This is the fixed half of a folding joint for a propeller arm. Datum: the arm's axis at the joint face; z up the arm, y aft, x across.

- Two mount plates grip it at y = ±18, with four M4 bolts along y at x = ±14, z = -36 and -60.
- M6 hinge bolt along x at y = -29, z = 7. The moving half's tongue is 17.8 wide and 14 thick, centred on the bolt; it ends 12 forward of the bolt, and must stop at 90° forward.
- M6 lock screw from above at y = 33, through an ear 17.8 wide.
- A 5 mm catch plate beside that ear, centred at x = 11.6 on one arm and -11.6 on the other. M5 pivot along x at y = 24, z = -7; its 4.8 mm spring bears at y = 10, z = -18.
- Cables run along the axis in 20 mm bushes.

Thrust is 85 N forward at z = 437. Brackish spray; 300 a year, one part for both arms.

Thrust tries to fold the arm about the hinge, so the lock screw pulls with 85 × 430 / 62 = 590 N. Its ear is 14 mm thick, threaded right through, and sees 590 × 15 / 581 mm³ = 15 MPa where it leaves the shank.

I mill it from a 6061 block: the faces and holes must line up across five sides, and 300 a year won't pay for a casting tool. It is then anodised.

The part is 38 mm wide. An 18 mm slot leaves two 10 mm cheeks for the hinge, and the slot's floor, 7 mm behind the bolt, stops the tongue at 90°. The lock ear is narrowed to 17.8 mm to make room for the catch. Both sides have a spring pocket, so one part fits either arm. A 20 mm bore takes the cables, its upper edge chamfered 1 mm. Fillets of 6.5 mm join head and shank, and a window through the shank saves weight.

CAD program (CadQuery, mm):

```python
"""Arm root."""

import cadquery as cq

SIDES = {"port": 1, "starboard": -1}
CLEAR = {3: 3.4, 4: 4.5, 5: 5.5, 6: 6.6}  # clearance holes
ROOT, ROOT_HEAD_T, ROOT_FILLET, ROOT_BORE = (38, 36, 70), 14, 6.5, 20
ROOT_BOLTS, ROOT_WINDOW, ROOT_WINDOW_Z = [(x, z) for x in (-14, 14) for z in (-36, -60)], (20.5, 41, 6.5), -46
HINGE_Y = -29
KNUCKLE_R = 7
FORK_W = 18
PIN_HOLE = 6.1
TONGUE_PLAY = 0.2
CABLE_MOUTH = 1
LOCK_Y = 33
EAR_END_Y = 40
CATCH_T = 5
CATCH_PLAY = 0.2
CATCH_PIVOT = (24, -7)
CATCH_HOLE = 5.2
CATCH_SPRING_Y = (10, 27)
CATCH_SPRING_Z = -18


def both_sides(points):
    return [*points, *[(-x, y) for x, y in reversed(points)]]


def rod(d, low, high, at=((0, 0),), plane="XY"):
    """Round bars along the plane's normal."""
    return cq.Workplane(plane).workplane(offset=low).pushPoints(list(at)).circle(d / 2).extrude(high - low)


FORK_FLOOR_Y, EAR_W = HINGE_Y + KNUCKLE_R, FORK_W - TONGUE_PLAY
CATCH_X = (EAR_W + CATCH_T) / 2 + CATCH_PLAY
CATCH_POCKETS = both_sides([(CATCH_X, CATCH_SPRING_Z)])  # one root serves either side


def root_blank():
    """The root seen along its hinge: shank, head, knuckle forward and lock ear aft."""
    shank, nose = ROOT[1] / 2, HINGE_Y - KNUCKLE_R
    return (
        cq.Workplane("YZ")
        .polyline([
            (nose, KNUCKLE_R),
            (nose, -ROOT_HEAD_T),
            (-shank, -ROOT_HEAD_T),
            (-shank, -ROOT[2]),
            (shank, -ROOT[2]),
            (shank, -ROOT_HEAD_T),
            (EAR_END_Y, -ROOT_HEAD_T),
            (EAR_END_Y, 0),
            (FORK_FLOOR_Y, 0),
            (FORK_FLOOR_Y, KNUCKLE_R),
        ])
        .threePointArc((HINGE_Y, 2 * KNUCKLE_R), (nose, KNUCKLE_R))
        .close()
        .extrude(ROOT[0] / 2, both=True)
        .edges("|X")
        .filter(lambda e: abs(e.Center().z + ROOT_HEAD_T) < 0.01)
        .fillet(ROOT_FILLET)
    )


def root_window():  # saves weight
    width, height, radius = ROOT_WINDOW
    return (
        cq.Workplane("XY", origin=(0, 0, ROOT_WINDOW_Z))
        .box(width, 2 * ROOT[1], height)
        .edges("|Y")
        .fillet(radius)
    )


fork = cq.Workplane("XY", origin=(0, HINGE_Y - KNUCKLE_R, 0)).box(FORK_W, 4 * KNUCKLE_R, 2 * ROOT[2])
ear_sides = (
    cq.Workplane("XY")
    .pushPoints([(side * (ROOT[0] + EAR_W) / 2, ROOT[1]) for side in SIDES.values()])
    .rect(ROOT[0], ROOT[1])
    .extrude(-ROOT[2])
)

root = (
    root_blank()
    .cut(fork)
    .cut(ear_sides)
    .cut(rod(CATCH_HOLE, -ROOT[0], ROOT[0], [CATCH_PIVOT], "YZ"))
    .cut(rod(CATCH_HOLE, -ROOT[1] / 2, -CATCH_SPRING_Y[0], CATCH_POCKETS, "XZ"))
    .cut(rod(ROOT_BORE, -ROOT[2], 0))
    .edges(cq.selectors.NearestToPointSelector((0, 0, 0)))
    .chamfer(CABLE_MOUTH)
    .cut(rod(6, -ROOT[2], 0, [(0, LOCK_Y)]))
    .cut(rod(PIN_HOLE, -ROOT[0], ROOT[0], [(HINGE_Y, KNUCKLE_R)], "YZ"))
    .cut(rod(CLEAR[4], -ROOT[1], ROOT[1], ROOT_BOLTS, "XZ"))
    .cut(root_window())
)

result = root
```
